- Ends a vertical stage's travel both ways. It is fixed to an upright plate 24 mm thick.
- Datum: the plate's face, and the shock absorber's upright axis 23 mm off it.
- Above: a striker comes down on an absorber, thread M36 x 1.5, which stands 70 mm out of its seat, has a 95 mm body and pushes with up to 28 kN.
- Below: a striker comes up against a 30 mm buffer with a stud M8 x 20, which stands 5 mm nearer the stage than the absorber's axis.
- The two contact points lie 260 mm apart.
- Sideways from the axis: the moving stage at 27 mm, the plate's edge at 50 mm on the other side.
- Two switches, 10 mm thick and held by two M3 x 12 screws each, 9 mm apart, face flags that stand 28 mm out from the stage and pass 58.5 mm off the plate, with a 2.5 mm gap.
- 40 a year.

The contacts fix the length: 260 - 70 - 30 = 160 mm. One solid bar can hold absorber and buffer end to end, but bright flat isn't stocked in 72 x 46. So I saw it from 80 x 50 flat of S235, mill it all round, and drill and tap it.

It stands 46 mm off the plate, which puts the switches at their gap. Sideways it runs from 23 mm on the stage's side, 4 mm clear, to 49 mm on the other. The M36 bore leaves 5 mm walls at its thinnest, but the net section of 2,290 mm² sees only 12 MPa on average, and about 32 MPa at the stage's side, as the push lies 19 mm off the section's middle. The upper switch's hole nearer the axis breaks into the bore below its thread. Its screw stops short of the absorber, but the burr must come off before the absorber goes in.

The wide side makes room for three M12 screws from behind the plate, 60 mm apart and 34 mm beside the bore's axis. At a friction of 0.15, three 8.8 screws tightened to 42 kN grip with about 19 kN, but hold only about 15 kN of a push that lies 34 mm beside them, so the full push can shift the bar within the plate's 13.5 mm holes, by 1.5 mm at most. Before the screws are tightened, the bar must therefore be pushed down until they rest on the holes' lower edges, which leaves it hardly any room to drop. At the full push the end screws take about 12 kN each in shear, or 145 MPa. The buffer's M8 hole stops about 25 mm short of the absorber's bore.

CAD program (FreeCAD, mm):

```python
"""Stop bar. Most constants lay out the robot that it belongs to.

In the part's own frame z runs up the absorber's axis from the bar's foot, the plate's face is at x = 23, and the stage lies toward -y.
"""

import FreeCAD as App
import Part
from FreeCAD import Vector

X, Z = Vector(1, 0, 0), Vector(0, 0, 1)


def row(middle, pitch, count):
    return [middle + pitch * (k - (count - 1) / 2) for k in range(count)]


PITCH = {3: 0.5, 4: 0.7, 5: 0.8, 6: 1, 8: 1.25, 10: 1.5, 12: 1.75, 20: 2.5}
CORE = {3: 2.5, 4: 3.3, 5: 4.2, 6: 5, 8: 6.8, 10: 8.5, 12: 10.2, 20: 17.5}
FINE = 1.5  # the pitch of the shock absorbers' threads
GROUND_T = 24  # the plates that carry guide blocks, ground from 25


class Absorber:
    """A hydraulic shock absorber, screwed in to its collar; z = 0 under the collar."""

    def __init__(self, stroke):
        self.reach = ABSORBER_COLLAR[1] + stroke + ABSORBER_HEAD[1]
        self.body = stroke + 45


ABSORBER_D = 36
ABSORBER_THREAD = 40
ABSORBER_COLLAR = (44, 8)
ABSORBER_HEAD = (25, 12)
SHORT = Absorber(50)
BUFFER_H = 30
BUFFER_STUD = 20
SENSOR_HOLES = [(-9, -4.5), (-9, 4.5)]
PLATE_T, RIB_T = 25, 20
ANCHOR_SCREW_L = 55
PLATEN = ANCHOR_SCREW_L - PLATE_T  # the face that the foot stands on; the anchors reach down to z = 0 in it
CROSS_Y = -305
CROSS_FRONT = -615
HEAD_FACE = CROSS_FRONT - RIB_T - GROUND_T
STAGE_L = 1590
CAP_T = 8
ARM_TOP = PLATEN + 2460
STAGE_TOP = ARM_TOP - CAP_T
STAGE_BOTTOM = STAGE_TOP - STAGE_L
VERTICAL_STROKE = 1010  # of each stage: the working stroke of 2000 at the wrist, and overtravel to the absorbers; all else is clear for their whole stroke
BUMPER_L = 160
BAR_W, BAR_D, BAR_OFF, BAR_BOLT_OFF = 46, 72, 102, 136  # the stop bar on the head
BAR_FROM, BAR_TO = STAGE_BOTTOM + BUMPER_L + BUFFER_H, STAGE_TOP - BUMPER_L - VERTICAL_STROKE - SHORT.reach
BAR_AT = Vector(HEAD_FACE - BAR_W / 2, CROSS_Y + BAR_OFF, BAR_FROM)
BAR_SCREWS = [Vector(HEAD_FACE + GROUND_T, CROSS_Y + BAR_BOLT_OFF, z) for z in row((BAR_FROM + BAR_TO) / 2, 60, 3)]
SHORT_AT = BAR_AT + Vector(0, 0, BAR_TO - BAR_FROM)
BUFFER_AT = BAR_AT + Vector(0, -5, 0)
BAR_SENSOR_Z, BAR_SENSOR_OFF = (1115, 1200), 92
SENSOR_AT = [Vector(HEAD_FACE - BAR_W, CROSS_Y + BAR_SENSOR_OFF, z) for z in BAR_SENSOR_Z]
SENSOR_SCREWS = [at + Vector(-6, y, x) for at in SENSOR_AT for x, y in SENSOR_HOLES]


def thread_hole(at, way, d, depth, core, drilled):
    """A thread from the point at along way, and the tap drill's run-out and point below it."""
    thread = Part.makeCylinder(d / 2, depth, at, way)
    run_out = Part.makeCylinder(core / 2, drilled - depth, at + way * depth, way)
    point = Part.makeCone(core / 2, 0, 0.3 * core, at + way * drilled, way)
    return thread.multiFuse([run_out, point])


def blind(part, places, way, d, depth):
    for place in places:
        part = part.cut(thread_hole(place - BAR_AT, way, d, depth, CORE[d], depth + 3 * PITCH[d]))
    return part


def tapped_blind(part, places, way, d, length):
    return blind(part, places, way, d, length + 2 * PITCH[d])


def absorber_hole(part, absorber, place):  # M36 x 1.5, and room for the body below it
    return part.cut(thread_hole(place - BAR_AT, Z * -1, ABSORBER_D, ABSORBER_THREAD + 2 * FINE, ABSORBER_D - FINE, absorber.body + 1))


bar = Part.makeBox(BAR_W, BAR_D, BAR_TO - BAR_FROM, Vector(-BAR_W / 2, -BAR_W / 2, 0))
bar = tapped_blind(bar, BAR_SCREWS, X * -1, 12, 45)
bar = tapped_blind(bar, SENSOR_SCREWS, X, 3, 12)
bar = absorber_hole(bar, SHORT, SHORT_AT)
bar = blind(bar, [BUFFER_AT], Z, 8, BUFFER_STUD + 2.5)

result = bar
Part.show(result)
```
